Torches of 28 to 35 mm barrel are held on our cutting carriage by a V-shaped strap that pulls them against a flat backing. Please do the backing.

The centre of its rear face is the datum. Behind it is an aluminium slider, 45 mm wide and 40 high, with two M4 threads at 15 mm above and below centre, for M4 x 12 countersunk screws. The strap is 50 mm high and goes over two M5 studs at 40 mm left and right. The studs are countersunk M5 x 35 screws, and the operator tightens knurled nuts on them with about 500 N each. The barrel must lie flat along its whole height and nothing may stand up under it.

The same piece holds hoses at the rear of the machine, on a 40 mm round collar with the same M4 threads. That makes 800 a year. Heat and spatter reach it.

The nuts pull both ends forward while the barrel presses on the middle, so the plate bends about its centre line with 500 × 40 = 20 N m. That is also where the two M4 countersinks lie. With 5 mm thickness and 50 - 2 × 9 = 32 mm of width left, the stress is 20,000 / 133 = 150 MPa. I take S355 for a margin of more than two.

The plate is 110 x 50 mm, as high as the strap, so the barrel is backed along the strap's full height. It is laser-cut, the holes are countersunk, and it is blackened. The corners are cut off by 14 mm.

The M4 holes are sunk from the front, so their heads lie below the barrel. The M5 holes are sunk from the rear. At 40 mm from centre they are clear of both the slider and the round collar, and the studs' heads lie flush.

The model, in CadQuery:

```python
"""Clamp plate."""

import cadquery as cq

SIDES = (1, -1)
CLEAR = {3: 3.4, 4: 4.5, 5: 5.5, 6: 6.6}
COLLAR_SCREWS = [(0, s * 15) for s in SIDES]
CLAMP_SIZE = (110, 50)
CLAMP_CORNER = 14
CLAMP_THICK = 5
STUD_X = 40


result = (
    cq.Workplane("XY")
    .box(*CLAMP_SIZE, CLAMP_THICK, centered=(True, True, False))
    .edges("|Z")
    .chamfer(CLAMP_CORNER)
    .faces(">Z")
    .workplane(origin=(0, 0, 0))
    .pushPoints(COLLAR_SCREWS)
    .cskHole(CLEAR[4], 2.24 * 4, 90)
    .faces("<Z")
    .workplane(origin=(0, 0, 0))
    .pushPoints([(s * STUD_X, 0) for s in SIDES])
    .cskHole(CLEAR[5], 2.24 * 5, 90)
)
```
